In a window robot one fan makes the vacuum. Its motor hangs below this part and its impeller turns above, at up to 22,000 rpm with 15 mN m. Sizes in mm; z from the pane, x, y from the fan's axis.

- Deck below: top z 54, opening radius 19.5, but closed where x is over 7 and y over 10.3, and likewise half a turn round (corners rounded 4.5). Foam ring radius 20.3 to 23.3.
- Motor: 24 across, 25 long, face z 54, with a boss 8 x 1 and two M2.5 holes at (±8, 0).
- Impeller: radius 32, inlet radius 19, underside z 57.3. A collar (radius 19 to 20.4) and a ring (radius 22.9 to 23.9) reach down to z 56.5.
- Hood above: radius 37.5, resting at z 56. Four 2.9 screws at (0, ±42.5), (-35, 25) and (35, -25) pass through hood, seat and deck.
- Air enters from below, round the motor. Little exhaust may run back to the inlet.
- Two drive motors lie below, at x 24.5, y 14 to 52 and at x -24.5, y -52 to -14, and need cooling air. Beyond radius 25 the deck is open above them.

The part holds a fast, warm motor across an open inlet, so I mould it in glass-filled nylon for stiffness and heat.

It is a plate 2 mm thick, to z 56, with four ears for the through screws. Four ribs 1.8 mm wide span the inlet and carry the motor's mounting face. They leave about 510 mm² of the inlet; the deck's two closed corners cover some 70 of it, so about 440 mm² is open for air.

A sleeve reaches 7 mm down round the motor and steadies it. The ribs also dip into the deck's opening with 0.15 mm of play, which centres the fan.

Two rings on top, at radius 21.8 and 25 mm, stand 0.8 mm high on either side of the impeller's own ring. They overlap it by 0.3 mm in height, with 0.6 mm of radial gap, so leaking air has to wind its way back.

Two notches in the outer plate, each spanning 44°, let some exhaust blow down on the drive motors.

CAD program (CadQuery, mm):

```python
"""Fan motor seat."""

import math
import cadquery as cq

DRAFT = 0.6  # degrees, on the sleeve, outside and inside
MOTOR_SCREWS = (-8, 8)
PLATE_HOLES = (10.1, 2.7)
DECK_Z, DECK_TOP, DECK_HOLE_R = 52, 54, 19.5
FAN_R, SEAT_TOP, INLET_R, FAN_EAR_R = 37.5, 56, 19, 3.8
FAN_MOTOR_D = 24
SEAT_BAFFLES = (21.8, 25)
BAFFLE_T = 1
BAFFLE_H = 0.8
COOLING_R, COOLING_ANGLES = 25.5, (18, 62)  # notches in the seat that blow on the drive motors
CLEAR = 3.3
HOOD_SCREWS = [(0, 42.5), (-35, 25)]  # and the same half a turn round


def turned(*points, angle=360):
    """Revolves a half section, given as (radius, z), about the Z axis."""
    return cq.Workplane("XZ").polyline(points).close().revolve(angle, (0, 0, 0), (0, 1, 0))


def at_both_ends(points):
    return [(s * x, s * y) for s in (1, -1) for x, y in points]


def fan_plate():
    thickness = SEAT_TOP - DECK_TOP
    plane = cq.Workplane("XY", origin=(0, 0, DECK_TOP))
    plate = plane.circle(FAN_R).circle(INLET_R).extrude(thickness)
    for x, y in at_both_ends(HOOD_SCREWS):
        ear = (
            cq.Workplane("XY", origin=(0, 0, DECK_TOP))
            .center(0.9 * x, 0.9 * y)
            .slot2D(0.2 * math.hypot(x, y) + 2 * FAN_EAR_R, 2 * FAN_EAR_R, math.degrees(math.atan2(y, x)))
            .extrude(thickness)
        )
        plate = plate.union(ear)
    screws = (
        cq.Workplane("XY", origin=(0, 0, DECK_TOP))
        .pushPoints(at_both_ends(HOOD_SCREWS))
        .circle(CLEAR / 2)
        .extrude(thickness)
    )
    return plate.cut(screws)


def baffle(r, root, tip):
    """A ring of the labyrinth that keeps the fan's exhaust from running back to its inlet."""
    inner, outer = r - BAFFLE_T / 2, r + BAFFLE_T / 2
    return turned((inner, root), (inner + 0.05, tip), (outer - 0.05, tip), (outer, root))


def ribs(plane, z, x0, x1, height, taper=0):
    """Four ribs round the sleeve, from x0 to x1 along their radius."""
    return (
        cq.Workplane(plane, origin=(0, 0, z))
        .polarArray((x0 + x1) / 2, 0, 360, 4)
        .rect(x1 - x0, 1.8)
        .extrude(height, taper=taper)
    )


sleeve = FAN_MOTOR_D / 2 + 0.05
seat = fan_plate()

notch = turned(
    (COOLING_R, DECK_TOP),
    (FAN_R + 1, DECK_TOP),
    (FAN_R + 1, SEAT_TOP),
    (COOLING_R, SEAT_TOP),
    angle=COOLING_ANGLES[1] - COOLING_ANGLES[0],
)
for turn in (0, 180):
    seat = seat.cut(notch.rotate((0, 0, 0), (0, 0, 1), COOLING_ANGLES[0] + turn))

for r in SEAT_BAFFLES:
    seat = seat.union(baffle(r, SEAT_TOP, SEAT_TOP + BAFFLE_H))

# the motor's sleeve, closed at the top but for the hole in its middle
sleeve_end = DECK_TOP - 7
slope = math.tan(math.radians(DRAFT))
outer, bore = sleeve + 1.6, sleeve + 0.075
seat = seat.union(
    turned(
        (8.2 / 2, SEAT_TOP),
        (outer, SEAT_TOP),
        (outer - (SEAT_TOP - sleeve_end) * slope, sleeve_end),
        (bore, sleeve_end),
        (bore - (DECK_TOP - sleeve_end) * slope, DECK_TOP),
        (8.2 / 2, DECK_TOP),
    )
)

seat = seat.union(ribs("XY", DECK_TOP, sleeve + 0.5, INLET_R + 1, SEAT_TOP - DECK_TOP))
seat = seat.union(ribs("YX", DECK_TOP, sleeve + 0.5, DECK_HOLE_R - 0.15, DECK_TOP - DECK_Z, 1))  # centre it in the deck's opening

motor_screws = (
    cq.Workplane("XY", origin=(0, 0, DECK_TOP))
    .pushPoints([(x, 0) for x in MOTOR_SCREWS])
    .circle(PLATE_HOLES[1] / 2)
    .extrude(SEAT_TOP - DECK_TOP)
)
result = seat.cut(motor_screws)
```
